We need the cover for the back of a prosthetic hand, over its control board. Datum: wrist axis and the forearm's top face; x toward the little finger, y out of the palm, z toward the fingertips.

- Metal chassis: back face at y -14; two M2 screws come through it from the palm at x ±23.5, z 79.5.
- Wrist plate: 47.8 mm round, top at z 10.5; M1.6 threads at z 7.8, at 0°, -72°, -86° and 86° from the back's middle.
- Wrist ring round the plate's foot: 52 mm across, top at z 4.6; it stays with the forearm when the hand turns.
- Thumb's swing motor: 12 mm along y, 10 mm along z, its axis along x at y -0.6, z 17.5; its body ends at x 26.1.
- Knuckle plate above: underside stepped between z 84 and 87.
- Board: 48 x 42 mm, middle at z 50.5, outer face at y -17.2.
- Push button: 14.4 mm, with a 17 mm flange behind the cover, at x 0, z 65; the flange's outer face is at y -20.8.
- Palm cover meets it at y 1.5, on the thumb side at 7.5.
- A rubber thumb sleeve emerges on the thumb side; from z 16 to 60 its apron lies between the two covers and meets this one at y 1.5. Its 1 mm tab is held by an M1.6 screw at y -2, z 39.
- A 2.4 GHz radio works inside.
- At most 95 mm wide; 100 a year.

The radio rules out metal, and 100 a year does not pay for a mould with side actions, so the shell is printed in PA12 powder and painted. The wall is 2 mm. A relief inside keeps it 1 mm off the end of the swing motor; at the relief's lower corner, toward the back, only about 0.8 mm of wall is left, the weak spot there.

No screw should show on the broad face. Two bosses, 6 mm across, reach in to the chassis and hold heat-set M2 inserts for the screws from the palm. A third insert, M1.6, takes the sleeve's tab in a recess.

At the wrist, four small pads are clamped on the plate by the collar screws; between them the collar stands free, so a slightly oval print still seats. For the same reason the edges keep 0.4 mm from the palm cover and the knuckle plate.

The button's hole is 15 mm, with a 17.6 mm recess behind it, so the flange keeps the button captive. The seat leaves 0.3 mm of play, so that no tolerance holds the switch down. Three soft creases run over the outside.

The part in FreeCAD (millimetres):

```python
"""Back shell."""

import math
import FreeCAD as App
import Part
from FreeCAD import Vector


def polar(radius, angle):
    return radius * math.cos(math.radians(angle)), radius * math.sin(math.radians(angle))


FINGERS = {
    "index": ("", -1.5, -3.5, 87.5, -3, 1),
    "middle": ("long", -0.5, -5.5, 90, -1, 4),
    "ring": ("", 0.5, -5.5, 88.5, 1, 3),
    "little": ("short", 1.5, -3.5, 87, 2, 4),
}
SWING_AT = (-14.5, 13)
SWING_DRAWN = -135
SLEEVE_WALL = 1.2  # silicone of 20 Shore A: the web stretches by two fifths as the thumb opens, and pulls with about 5 N
SLEEVE_ROWS = [(10, 10.5, 10, 44, 21), (-8, 9.5, -8, 43.5, 20.5), (-30, 7, -22, 43.5, 16.5), (-45.5, 12, -28.5, 44.5, 14), (-56.3, 24.2, -36.5, 51.5, 13.2), (-68.1, 38.5, -43.5, 61, 13), (-80.4, 50.2, -50.5, 70.3, 13)]
APRON = [(1.5, 16, 2), (1.5, 60, 4), (9, 60, 5), (17, 43), (17, 16)]
APRON_SCREW, APRON_SCREW_TILT, APRON_TAB, APRON_TAB_THICK, APRON_TAB_SUNK = (-2, 39), 14, 5.6, 1, 0.3
MODULE = 0.8
WHEEL_TEETH = 20
WORM_PITCH_D = 11.2
WORM_Y, WORM_Z = SWING_AT[1] - (MODULE * WHEEL_TEETH + WORM_PITCH_D) / 2, 17.5
HOUSING_X = (-22, -5.4)
MOTOR_BRACKET_THICK = 2.5
MOTOR_FACE, MOTOR_LONG, MOTOR_WIDE, MOTOR_FLATS = HOUSING_X[1] + MOTOR_BRACKET_THICK, 29, 12, 10
PALM_WALL, PALM_SEAM, COLLAR_FOOT = 2, 1.5, 5
SHELL_GAP, MOTOR_ROOM = 0.4, 1  # the printed shells stand so far off each other and off the plates at their ends, and off the swing motor
THUMB_SEAM = (7.5, 11)  # y of the seam on the thumb side, above that z
PALM_ROWS = [(4, 26.1, -26.1, 26.1, 2, 2), (8.5, 26.2, -26.2, 26.2, 2, 2), (13, 29.7, -26.4, 26.6, 2.1, 2.1), (20, 32.8, -26, 26.6, 2.3, 2.2), (32, 37.2, -25, 25, 2.8, 2.6), (44, 40.3, -24, 20.5, 3.2, 3.2), (58, 41.8, -23.2, 17.8, 3.7, 3.6), (73, 42.5, -22.3, 18.6, 4, 3.1), (79, 42.5, -20.4, 17, 4.4, 3), (89, 42.1, -17.6, 13.4, 4.8, 3.6)]
BACK_ARCH, BACK_CREASE, CREASE_CUTTER, CREASE_DEEP = [(0, 76.5), (12, 77), (24, 78.5), (33, 81)], [(32.5, 68), (30.5, 53), (28.5, 40), (26.5, 29), (24.5, 22)], 5, 0.4
PLATE_THICK = 3
PLATE_RAMPS = [(-25, -18.5), (0.5, 4), (20, 24.5)]
COLLAR_SCREW_Z, COLLAR_SCREW_SEAT = 7.8, 25.2
BACK_SCREWS = (0, -72, -86, 86)
BUTTON_Z = 65
BUTTON_D = 14.4
BUTTON_SEAT = -20.8
BUTTON_PLAY = 0.3  # behind the shell, so that no tolerance holds the switch down
CHASSIS_BACK = -14
SHELL_SCREWS = [(-23.5, 79.5), (23.5, 79.5)]
HUB_D, HUB_TOP = 47.8, 10.5
X, Y, Z = Vector(1, 0, 0), Vector(0, 1, 0), Vector(0, 0, 1)


def outline(*corners):
    """A face through corners (u, v); (u, v, r) is rounded."""
    points = [Vector(c[0], c[1], 0) for c in corners]
    bends = []
    for k, (corner, point) in enumerate(zip(corners, points)):
        if len(corner) == 2:
            bends.append([point])
            continue
        radius = corner[2]
        back = (points[k - 1] - point).normalize()
        ahead = (points[(k + 1) % len(points)] - point).normalize()
        half = back.getAngle(ahead) / 2
        reach = radius / math.tan(half)
        middle = point + (back + ahead).normalize() * (radius / math.sin(half) - radius)
        bends.append([point + back * reach, middle, point + ahead * reach])
    edges = []
    for bend, following in zip(bends, bends[1:] + bends[:1]):
        if len(bend) == 3:
            edges.append(Part.Arc(*bend).toShape())
        edges.append(Part.LineSegment(bend[-1], following[0]).toShape())
    return Part.Face(Part.Wire(edges))


def slab_xz(face, y, deep):
    """An outline in x and z, extruded from y by that depth along y."""
    place = App.Placement(Vector(0, y, 0), App.Rotation(X, 90))
    return face.transformed(place.toMatrix()).extrude(Vector(0, deep, 0))


def cylinders(places, radius, low, high):
    """A cylinder at each place, from low to high along its z."""
    return [Part.makeCylinder(radius, high - low, Vector(0, 0, low)).transformed(place.toMatrix()) for place in places]


def eased(rows, count):
    """Rows at even steps, on curves through the given ones that never overshoot them."""
    steps = [math.hypot(b[0] - a[0], max(abs(v - u) for u, v in zip(a[1:4], b[1:4]))) for a, b in zip(rows, rows[1:])]
    rates = [[(v - u) / h for u, v in zip(a, b)] for a, b, h in zip(rows, rows[1:], steps)]
    slopes = [rates[0], *([2 * p * q / (p + q) if p * q > 0 else 0 for p, q in zip(a, b)] for a, b in zip(rates, rates[1:])), rates[-1]]
    out = []
    for i in range(count):
        s, k = i * sum(steps) / (count - 1), 0
        while k < len(steps) - 1 and s > steps[k]:
            s, k = s - steps[k], k + 1
        t, h = s / steps[k], steps[k]
        out.append([(1 + 2 * t) * (1 - t) ** 2 * a + t * (1 - t) ** 2 * h * p + t * t * (3 - 2 * t) * b + t * t * (t - 1) * h * q for a, b, p, q in zip(rows[k], rows[k + 1], slopes[k], slopes[k + 1])])
    return out


def section(z, half, back, front, full_back, full_front, start=90):
    """A closed outline between an ellipse (fullness 2) and a rounded rectangle."""
    points = []
    for k in range(24):
        c, s = polar(1, start + 15 * k)
        full = full_front if s > 0 else full_back
        reach = (abs(c) ** full + abs(s) ** full) ** (-1 / full)
        points.append(Vector(half * reach * c, (back + front + (front - back) * reach * s) / 2, z))
    curve = Part.BSplineCurve()
    curve.interpolate(Points=points, PeriodicFlag=True, Parameters=[float(k) for k in range(25)])
    return Part.Wire([curve.toShape()])


def loft(wires):
    return Part.makeLoft(wires, True, False, False, 8)


def body(rows, count=12, start=90):
    return loft([section(*row, start) for row in eased(rows, count)])


def between(table, at):
    """The row of a table at that value of its first column."""
    a, b = next(pair for pair in zip(table, table[1:]) if pair[1][0] >= at)
    return [u + (v - u) * (at - a[0]) / (b[0] - a[0]) for u, v in zip(a, b)]


def back_y(rows, x, z):
    """Where the back of a sculpted body lies."""
    _, half, back, front, full, _ = between(eased(rows, 200), z)
    return (back + front - (front - back) * (1 - (abs(x) / half) ** full) ** (1 / full)) / 2


def flank(rows, y, z):
    """A point (y, z) on the +x side of a sculpted body."""
    _, half, back, front, *fullness = between(eased(rows, 200), z)
    share = (2 * y - back - front) / (front - back)
    full = fullness[share > 0]
    return round(half * (1 - abs(share) ** full) ** (1 / full), 1), y, z


def radial(angle, radius, z):
    """A place on a round wall, its z pointing outward; 0 degrees is the middle of the back."""
    return App.Placement(Vector(0, 0, 0), App.Rotation(Z, angle)) * App.Placement(Vector(0, -radius, z), App.Rotation(X, 90))


SWING = App.Placement(Vector(SWING_AT[0], SWING_AT[1], 0), App.Rotation(Z, SWING_DRAWN))


def sleeve_body():
    """The sleeve's outside."""
    wires = []
    for y0, z0, y1, z1, half in eased(SLEEVE_ROWS, 16):
        deep = math.hypot(y1 - y0, z1 - z0) / 2
        tilt = math.degrees(math.atan2(z1 - z0, y1 - y0))
        place = App.Placement(Vector(0, (y0 + y1) / 2, (z0 + z1) / 2), App.Rotation(X, tilt))
        wires.append(section(0, half, -deep, deep, 2.8, 3, 180).transformed(place.toMatrix()))
    return loft(wires)


APRON_SCREW_PLACE = App.Placement(Vector(-flank(PALM_ROWS, *APRON_SCREW)[0], *APRON_SCREW), App.Rotation(Y, -90 - APRON_SCREW_TILT)) * App.Placement(Vector(0, 0, -APRON_TAB_SUNK), App.Rotation())


def apron():
    """All that lies beside the palm within the apron's outline."""
    place = App.Placement(Vector(-50, 0, 0), App.Rotation(Vector(1, 1, 1), 120))
    return outline(*APRON).transformed(place.toMatrix()).extrude(Vector(28, 0, 0))


def apron_tab(above=0.0):
    """The tab that is screwed to the back shell, or with a height its recess."""
    r, long, z = APRON_TAB / 2, APRON[0][0] - APRON_SCREW[0] + SLEEVE_WALL / 2, -APRON_TAB_THICK
    sides = Part.makePolygon([Vector(r, 0, z), Vector(r, long, z), Vector(-r, long, z), Vector(-r, 0, z)])
    end = Part.Arc(Vector(-r, 0, z), Vector(0, -r, z), Vector(r, 0, z)).toShape()
    tab = Part.Face(Part.Wire(sides.Edges + [end])).extrude(Vector(0, 0, APRON_TAB_THICK + above))
    return tab.transformed(APRON_SCREW_PLACE.toMatrix())


def plate_line(drop=0.0, reach=50):
    """The knuckle plate's stepped top as (x, z) corners, or a line that far under it."""
    xs = [-reach, *[x for ramp in PLATE_RAMPS for x in ramp], reach]
    return list(zip(xs, [row[3] - drop for row in FINGERS.values() for _ in range(2)]))


def from_back(points, y):
    return [App.Placement(Vector(x, y, z), App.Rotation(X, 90)) for x, z in points]


def from_front(points, y):
    return [App.Placement(Vector(x, y, z), App.Rotation(X, -90)) for x, z in points]


def palm_skin(start=90):
    return body(PALM_ROWS, 24, start)


def palm_room(start=0, wall=PALM_WALL):
    rows = [(z + (k == len(PALM_ROWS) - 1) - (k == 0), half - wall, back + wall, front - wall, *full) for k, (z, half, back, front, *full) in enumerate(PALM_ROWS)]
    return body(rows, 24, start)


def shell_half(side):
    """The palm's wall on the back (-1) or the palm side (1) of the seam, between the wrist ring and the knuckle plate."""
    aside, under_plate = side * SHELL_GAP / 2, plate_line(PLATE_THICK + SHELL_GAP)
    zone = slab_xz(outline((-50, COLLAR_FOOT), (50, COLLAR_FOOT), *under_plate[::-1]), PALM_SEAM + aside, 40 * side)
    foot, top = THUMB_SEAM[1] - aside, under_plate[0][1]
    wrap = slab_xz(outline((-50, foot), (-20, foot), (-30, top), (-50, top)), THUMB_SEAM[0] + aside, -10)
    zone = zone.cut(wrap) if side > 0 else zone.fuse(wrap).removeSplitter()
    end, low = MOTOR_FACE + MOTOR_LONG + MOTOR_ROOM, WORM_Z - MOTOR_FLATS / 2 - MOTOR_ROOM
    relief = slab_xz(outline((MOTOR_FACE, low), (end, low, MOTOR_ROOM), (end, WORM_Z), (MOTOR_FACE, WORM_Z)), WORM_Y - MOTOR_WIDE / 2, MOTOR_WIDE)
    return palm_skin(-90 * side).common(zone).Solids[0].cut(palm_room(-90 * side)).cut(relief)


def collar_screws(shell, angles):
    """Each screw clamps a pad of the collar on the wrist plate; between the pads the collar stands free."""
    places = [radial(angle, COLLAR_SCREW_SEAT, COLLAR_SCREW_Z) for angle in angles]
    shell = shell.fuse(cylinders(places, 2.2, -(COLLAR_SCREW_SEAT - HUB_D / 2 + 0.3), 0))
    shell = shell.cut(cylinders(places, 1.9, 0, 3))
    shell = shell.cut(cylinders(places, 1, -3, 3))
    return shell.cut(Part.makeCylinder(HUB_D / 2, HUB_TOP))


def crease(path):
    """A shallow flute along (x, z) points of the back shell; it runs out at both ends."""
    centres = []
    for k, (x, z) in enumerate(path):
        here, aside, above = [Vector(u, back_y(PALM_ROWS, u, v), v) for u, v in ((x, z), (x + 0.1, z), (x, z + 0.1))]
        sunk = CREASE_DEEP if 0 < k < len(path) - 1 else -0.2
        centres.append(here + (aside - here).cross(above - here).normalize() * (CREASE_CUTTER - sunk))
    curve = Part.BSplineCurve()
    curve.interpolate(Points=centres)
    way = curve.toShape()
    along = way.tangentAt(way.FirstParameter)
    out = along.cross(Vector(0, -1, 0)).cross(along).normalize()
    place = App.Placement(centres[0], App.Rotation(out, along.cross(out), along, "ZXY"))
    circle = Part.Wire([Part.makeCircle(CREASE_CUTTER)]).transformed(place.toMatrix())
    return Part.Wire([way]).makePipeShell([circle], True, False)


def insert_holes(shell, places, d=2, long=3):
    """For heat-set inserts."""
    return shell.cut(cylinders(places, (d + 1) / 2, -(long + 0.8), 0))


def make_back_shell():
    shell = shell_half(-1)
    for path in ([(-x, z) for x, z in BACK_ARCH[:0:-1]] + BACK_ARCH, BACK_CREASE, [(-x, z) for x, z in BACK_CREASE]):
        shell = shell.cut(crease(path))
    shell = shell.fuse(cylinders(from_back(SHELL_SCREWS, CHASSIS_BACK), 3, 0, 4.9))
    shell = insert_holes(shell, from_front(SHELL_SCREWS, CHASSIS_BACK))
    button = from_back([(0, BUTTON_Z)], BUTTON_SEAT - BUTTON_PLAY)
    shell = shell.cut(cylinders(button, BUTTON_D / 2 + 0.3, -5, 5))
    shell = shell.cut(cylinders(button, BUTTON_D / 2 + 1.6, -3, 0))
    shell = shell.fuse(cylinders([APRON_SCREW_PLACE], 2.5, -APRON_TAB_THICK - 3, -APRON_TAB_THICK))
    shell = shell.cut(cylinders([APRON_SCREW_PLACE], 1.3, -APRON_TAB_THICK - 4, -APRON_TAB_THICK))  # for a heat-set insert M1.6
    for room in (sleeve_body().transformed(SWING.toMatrix()), apron(), apron_tab(2)):
        shell = shell.cut(room)
    return collar_screws(shell, BACK_SCREWS).removeSplitter()


result = make_back_shell()
Part.show(result)
```
